A folding saw needs a blade for green and dry branches up to 100 mm, with at least 80 mm of stroke. It cuts on the pull. Datum: pivot axis, x along the blade, +y to the teeth.

- It turns on a 6 mm shoulder, between two pads of 10 mm radius set 1.4 mm apart.
- A spring-loaded claw, 3.5 mm thick and 3.1 at its tip, locks it. The claw swings about a pin at (-14.3, -17.5) when open and (7.4, 21.4) when folded. Its front face is an 18.5 mm arc about that pin. Its tip reaches 13 mm from the pivot, and 16.4 when withdrawn. The claw's thickness varies, and play should be taken up.
- Folded, a rib stops it at y = 12.3, x = 246 to 248.5.
- The handle leaves room to y = 17 at x = 20 to 24, y = 20 beyond, and x = 255. The head covers the first 25 mm.
- Load: 150 N pull and 30 N feed at x = 125; 440 N from the claw.
- Rain and sap. 100,000 a year.

Because the pull keeps the blade in tension, 1.2 mm is thick enough. At the first chip gullet, where 29.4 mm of height remains, pull and feed give about 39 MPa.

It is stamped from hardened and tempered O1 tool steel strip, so no thin blank has to be hardened and straightened. The points are impulse hardened, the blade is painted, and the bevels are ground last, which leaves them bare.

There are 46 teeth at 4.1 mm pitch, 209 mm from first to last point. They are set 0.18 mm to alternate sides, so the body runs free in a 1.57 mm cut. Every eighth tooth gives way to a rounded gullet that carries out wet sawdust.

The heel is a 16 mm arc, which the withdrawn claw clears by 0.4 mm. The open notch is 0.15 mm wider than the claw and 1.2 mm deeper, so the claw sinks until it has taken up the play, which is 0.8 mm deep at drawn size. Claws left as cast need a notch 0.4 mm wider, and that is too much: at full depth a claw of drawn size closes only 0.25 mm and is still 0.15 mm loose, which is nearly 3 mm at the last tooth. The lever's designer is therefore asked to have the claws sized to ±0.03 mm after casting, before they are painted. The thickest claw then goes home, since paint, sizing and stamping take up 0.06 + 0.03 + 0.05 = 0.14 mm, and the thinnest has at most 0.15 + 0.03 + 0.05 = 0.23 mm to close. The blade must not be made with this notch until the sizing is settled: a claw left as cast can be 0.25 mm too thick, which with paint and stamping is 0.06 + 0.25 + 0.05 - 0.15 = 0.21 mm more than the notch takes. It would stop about 2 mm short of home, with only about 1 mm of it in the notch, and the blade could fold onto the hand. The shoulder beside it stands higher than the heel and stops the blade even on a withdrawn claw. The closed notch has an 8 degree ramp that wedges the blade against its rib.

The part in CadQuery (millimetres):

```python
"""Blade."""

import math
from itertools import cycle
import cadquery as cq

REACH = 150
BLADE_TURN = 246  # where the folded blade points
BACK = [(3, -18), (35, -20.1), (70, -20.7), (135, -18.8), (195, -12.5), (243, -4)]
PITCH, TEETH, FIRST_ROOT, ROOT_Y, ROOT_R, TIP_Y, TIP_AT = 4.1, 52, 28.1, 12.3, 0.2, 19, 1.8
CHIP_FIRST, CHIP_EVERY = 5, 8  # a chip gullet takes the place of every eighth tooth
CHIP = [(0, ROOT_Y, 0.6), (-0.6, 7.8, 1.6), (6.4, 11.2, 1.8), (4.6, 14.2, 0.6)]  # its corners, from that tooth's root
SWING, BLADE_T, HEEL_R, BLADE_HOLE, CORNER_R = 160, 1.2, 16, 6.1, 0.5
BLADE_TIP = [(250, ROOT_Y, 1), (251, -2.2, 5)]  # its corners, past the last tooth
BEVEL, BEVEL_FROM, SET_ANGLE, SET_Y = 60, 1.6, 3, 15.5  # alternate teeth are ground and set to opposite sides
PIN_AT = (16.5, -15.5)  # the claw's pin, from the pivot in the handle's own axes; BLADE_TURN is measured from their x
LEVER_DRAFT = 1
CLAW_R, CLAW_TIP, CLAW_REAR, CLAW_TAPER, CLAW_L = 18.5, 12, (-3, 15.1), 2, 9  # CLAW_TIP: degrees round the arc
OPEN_PLAY = 0.15  # behind the claw in the open notch, so that the thickest claw goes home: paint 0.06, sizing 0.03, stamping 0.05
NOTCH_GAP = 1.2  # the claw sinks up to so much deeper, and takes up that play: 0.23 at most
SHUT_RAMP, SHUT_PLAY = 8, 0.8  # a ramp in the closed notch wedges the blade against its rib; room behind the claw there


def tan(degrees):
    return math.tan(math.radians(degrees))


ROOTS = [FIRST_ROOT + k * PITCH for k in range(TEETH + 1)]
CHIPS = range(CHIP_FIRST, TEETH - 1, CHIP_EVERY)
CUTTERS = list(zip((ROOTS[k] for k in range(TEETH) if k not in CHIPS), cycle((1, -1))))  # each tooth's root, and its side: 23 and 23
SET = (TIP_Y - SET_Y) * tan(SET_ANGLE)


def rounded(corners):
    """A face through corners (x, y) or (x, y, radius)."""
    face = cq.Face.makeFromWires(cq.Wire.makePolygon([cq.Vector(*c[:2]) for c in corners], close=True))
    for r in sorted({c[2] for c in corners if len(c) == 3}):
        vertices = face.Vertices()
        points = [cq.Vector(*c[:2]) for c in corners if c[2:] == (r,)]
        face = face.fillet2D(r, [min(vertices, key=lambda v: (v.Center() - p).Length) for p in points])
    return face


def claw(deeper=0, play=0):
    """The lever's claw; made deeper, the notch that takes it."""
    tip = CLAW_TIP + math.degrees(deeper / CLAW_R)
    front = [(-CLAW_R * math.sin(math.radians(turn)), CLAW_R * math.cos(math.radians(turn))) for turn in (tip, tip / 2, 0)]
    rear = [(CLAW_REAR[0] + run, CLAW_REAR[1] - play - run * tan(CLAW_TAPER)) for run in (-deeper, CLAW_L - CLAW_REAR[0])]
    return (
        cq.Workplane()
        .moveTo(*front[0])
        .threePointArc(front[1], front[2])
        .lineTo(CLAW_L, CLAW_R + CLAW_L * tan(LEVER_DRAFT))
        .lineTo(*rear[1])
        .lineTo(*rear[0])
        .close()
        .extrude(2 * BLADE_T)
        .edges("|Z")
        .edges(">>X[0] or >>X[1]")
        .fillet(CORNER_R)
    )


def notches():
    """The blade's open notch, with the stop shoulder beside it, and its closed notch"""
    corner = claw().edges("%CIRCLE").edges("<X").val().arcCenter()  # the claw rides on the ramp with this one
    closed = claw(NOTCH_GAP, SHUT_PLAY).rotate(corner, corner + cq.Vector(0, 0, 1), SHUT_RAMP)
    return [
        notch.translate((*PIN_AT, 0)).rotate((0, 0, 0), (0, 0, 1), turn - BLADE_TURN)
        for turn, notch in ((SWING, claw(NOTCH_GAP, OPEN_PLAY)), (0, closed))
    ]


def toothed_edge():
    """The corners of the row of teeth, from the heel to the tip."""
    corners = [(FIRST_ROOT - 1, HEEL_R)]
    for k, x in enumerate(ROOTS[:-1]):
        if k in CHIPS:
            corners += [(x + dx, y, r) for dx, y, r in CHIP]
        else:
            corners += [(x, ROOT_Y, ROOT_R)] * (k - 1 not in CHIPS) + [(x + TIP_AT, TIP_Y)]
    return corners + [(ROOTS[-1], ROOT_Y)]


def blade_outline():
    """The blade as it is stamped, thicker than the strip."""
    toothed = rounded([(0, HEEL_R), *toothed_edge(), *BLADE_TIP, BACK[-1], (0, 0)][::-1])
    back = (
        cq.Workplane()
        .moveTo(*BACK[0])
        .spline(BACK[1:], includeCurrent=True)
        .lineTo(0, 0)
        .close()
        .extrude(2 * BLADE_T)
    )
    outline = (
        cq.Workplane(obj=cq.Solid.extrudeLinear(toothed, cq.Vector(0, 0, 2 * BLADE_T)))
        .union(back)
        .union(cq.Workplane().circle(HEEL_R).extrude(2 * BLADE_T))
    )
    for notch in notches():
        outline = outline.cut(notch)
    outline = outline.cut(cq.Workplane().circle(BLADE_HOLE / 2).extrude(2 * BLADE_T))
    return outline.translate((0, 0, -BLADE_T))


def flanks(x, start=BEVEL_FROM):
    """The two cutting edges of the tooth whose root is at x, with the metal on their left, run on past the point."""
    front, point, rear = cq.Vector(x + PITCH, ROOT_Y), cq.Vector(x + TIP_AT, TIP_Y), cq.Vector(x, ROOT_Y)
    up_front, up_rear = (point - front).normalized(), (point - rear).normalized()
    return [(front + up_front * start, point + up_front), (point + up_rear, rear + up_rear * start)]


t = BLADE_T / 2

# flat, with a tongue bent aside for each tooth
strip = (
    cq.Workplane()
    .box(4 * REACH, REACH, BLADE_T)
    .translate((0, SET_Y - REACH / 2, 0))
    .union(cq.Workplane().box(2 * FIRST_ROOT, 2 * TIP_Y, BLADE_T))  # the heel
)
for side in (1, -1):
    y, z = 2 * TIP_Y - SET_Y, 2 * side * SET
    tongue = (
        cq.Workplane("YZ", origin=(0.05 * PITCH, 0, 0))
        .polyline([(SET_Y, -t), (y, z - t), (y, z + t), (SET_Y, t)])
        .close()
        .extrude(0.9 * PITCH)
        .val()
    )
    strip = strip.pushPoints([(x, 0) for x, s in CUTTERS if s == side]).eachpoint(
        lambda loc: tongue.moved(loc), combine=True
    )

blade = blade_outline().intersect(strip)
for side in (1, -1):
    for start, end in flanks(0):  # bevels
        along, run = end - start, BLADE_T / tan(BEVEL)
        plane = cq.Plane(start + cq.Vector(0, 0, side * (t + SET)), cq.Vector(-along.y, along.x, 0), along)
        bevel = (
            cq.Workplane(plane)
            .polyline([(-run / 2, side * t), (1.5 * run, -3 * side * t), (-run / 2, -3 * side * t)])
            .close()
            .extrude(along.Length)
            .val()
        )
        blade = blade.pushPoints([(x, 0) for x, s in CUTTERS if s == side]).eachpoint(
            lambda loc: bevel.moved(loc), combine="cut"
        )

result = blade
```
